The robot's battery needs a seat on the chassis. The battery is 130 mm wide, 170 mm long and 75 mm high, with edges rounded to 4 mm, and weighs 2.6 kg. A plug stands out of one short end, 46 mm above its foot.

Two chassis rails run lengthwise, one on each side, with 150 mm open between them. Each has a slot for M5 slot nuts in its top, 85 mm from the middle. Two hold-down straps cross the battery, 50 mm ahead of and behind its centre. Their feet end at the same slots and also need fixing there. The straps stop the battery from moving up or sideways, but not lengthwise.

Reckon with jolts of 5 g, which is 130 N. The underside is open to sand and dew. Ten a year.

The battery is narrower than the gap between the rails, so the seat must bridge 150 mm and hold the battery lengthwise. A sheet of 2 mm aluminium 5052 with two lips folded up does both.

The lips run across the robot at the battery's two ends. They stand 171 mm apart, which leaves 0.5 mm at each end. They are 20 mm high, well under the plug at 46 mm. Spread over the span, 130 N bends the tray with 130 x 150 / 8 = 2.4 N m. The two lips alone would carry that at 9 MPa. The bends have a 2 mm inside radius, smaller than the battery's 4 mm edges, so it sits flat.

The floor is 190 mm wide and reaches over both slots. Four 5.5 mm holes lie under the straps' feet, so the same four screws hold straps and tray.

The model, in FreeCAD:

```python
"""Battery tray."""

import FreeCAD as App
import Part
from FreeCAD import Vector

FREE = {2.5: 2.9, 3: 3.4, 4: 4.5, 5: 5.5, 6: 6.6, 8: 8.6}  # clearance holes, ISO 273 medium; M8's is closer
CELL = 20
HALF_WIDTH = 135
BASE_X = HALF_WIDTH - 30
TRAY_T = 2
BATTERY = (130, 170, 75)
STRAP_YS = (-50, 50)
TRAY_BOLT_X = BASE_X - CELL

BATTERY_TRAY_W, BATTERY_TRAY_L, BATTERY_LIP = 2 * TRAY_BOLT_X + CELL, BATTERY[1] + 2 * TRAY_T + 1, 20


def rounded_block(length, width, height, z, radius):
    """A block centred on the Z axis from height z up, its two lower edges along X rounded."""
    block = Part.makeBox(length, width, height, Vector(-length / 2, -width / 2, z))
    edges = [
        e for e in block.Edges
        if abs(e.CenterOfMass.x) < 1e-6 and abs(e.CenterOfMass.z - z) < 1e-6
        and abs(abs(e.CenterOfMass.y) - width / 2) < 1e-6
    ]
    return block.makeFillet(radius, edges)


# bent on an inside radius of the sheet's thickness
outside = rounded_block(BATTERY_TRAY_W, BATTERY_TRAY_L, BATTERY_LIP, 0, 2 * TRAY_T)
inside = rounded_block(BATTERY_TRAY_W + 2, BATTERY_TRAY_L - 2 * TRAY_T, BATTERY_LIP, TRAY_T, TRAY_T)
tray = outside.cut(inside)

holes = [
    Part.makeCylinder(FREE[5] / 2, TRAY_T + 2, Vector(x, y, -1))
    for x in (-TRAY_BOLT_X, TRAY_BOLT_X)
    for y in STRAP_YS
]
tray = tray.cut(holes)

result = tray.removeSplitter()
Part.show(result)
```
